This conductor joins a terminal stud to the top of a diode in a battery charger. It carries 16.5 A rms.

Datum: top of the base plate, below the terminal's clamping face, y positive to the rear.
- Diode: 5.6 mm contact centred on x 0, y 0. Its solder ends at z 6.6, give or take 0.2 mm. The body is 10.2 mm across and reaches z 5.6.
- Stud: 4.17 mm thread along y at z 19.2. A 6.2 mm square steel neck ends at y 0. A nut with a 9.9 mm collar clamps from the front at 2 N m.
- Nylon beam: lowered from above after soldering. It fills y 0 to 4 above z 11.5, with a shelf behind it to y 10.4. Its lower front edge has a 2 mm radius.

The nylon moves with heat and damp, and the solder must not carry that. The next terminal is 25.4 mm away. The air is damp. We use 40,000 a year.

The beam arrives from above, so the strap may only stand in front of it and pass beneath. An upright tab takes the nut. The strip then steps back with its top at z 10.9, which clears the nylon by 0.6 mm, or 0.4 mm on the tallest diode. It turns down behind and comes forward as a flat foot on the contact.

The two rear bends have 1.2 mm inside radius and form a loop that flexes when the nylon moves, which spares the solder.

The stud's slot is 4.8 mm wide and 5.6 mm high. That gives 0.7 mm up or down for diode, solder and bends, and the nut's collar still covers it.

Copper strip of 9.4 x 0.6 mm carries 16.5 / 5.6 = 2.9 A/mm² and stays flexible. At 40,000 a year a progressive die pierces, bends and crops it. Barrel nickel plating protects it from damp.

The model, in CadQuery:

```python
"""Diode strap."""

import cadquery as cq

STUD_Z = 19.2
STUD_SLOT_W, STUD_SLOT_L = 4.8, 5.6  # upright in the straps, for the height tolerance of diode, solder and bends
SHELF_Z = 11.5
DIODE_H = 6.2
SOLDER_T = 0.2
STRAP_W, STRAP_T, STRAP_R = 9.4, 0.6, 0.8
LOOP_R = 1.2  # two wide bends make a loop that spares the diode
TAB_TOP, STEP_TOP = 24.2, SHELF_Z - 0.6  # the step clears the shelf on the highest diode too
STRAP_FRONT, STRAP_BACK = -4.6, 6.8
ANODE_Z = SOLDER_T + DIODE_H
DIODE_FOOT_Z = ANODE_Z + SOLDER_T


def strap_outline(thickness, foot_z):
    """(y, z) around the strip with sharp bends: tab, step under the beam, leg, foot, and back."""
    step, leg, foot = STEP_TOP - thickness, STRAP_BACK - thickness, foot_z + thickness
    return [
        (-thickness, TAB_TOP), (-thickness, step), (leg, step), (leg, foot), (STRAP_FRONT, foot),
        (STRAP_FRONT, foot_z), (STRAP_BACK, foot_z), (STRAP_BACK, STEP_TOP), (0, STEP_TOP), (0, TAB_TOP),
    ]


thickness = STRAP_T
foot_z = DIODE_FOOT_Z
leg_r = LOOP_R

outline = strap_outline(thickness, foot_z)
part = cq.Workplane("YZ").polyline(outline).close().extrude(STRAP_W / 2, both=True)

# inside and outside corner of each bend
bends = [
    (outline[8], outline[1], STRAP_R),
    (outline[2], outline[7], leg_r),
    (outline[3], outline[6], leg_r),
]
for inside, outside, r in bends:
    for (y, z), radius in ((inside, r), (outside, r + thickness)):
        part = part.edges("|X").edges(cq.selectors.NearestToPointSelector((0, y, z))).fillet(radius)

stud_slot = (
    cq.Workplane("XZ", origin=(0, 0, STUD_Z))
    .slot2D(STUD_SLOT_L, STUD_SLOT_W, 90)
    .extrude(thickness)
)

result = part.cut(stud_slot)
```
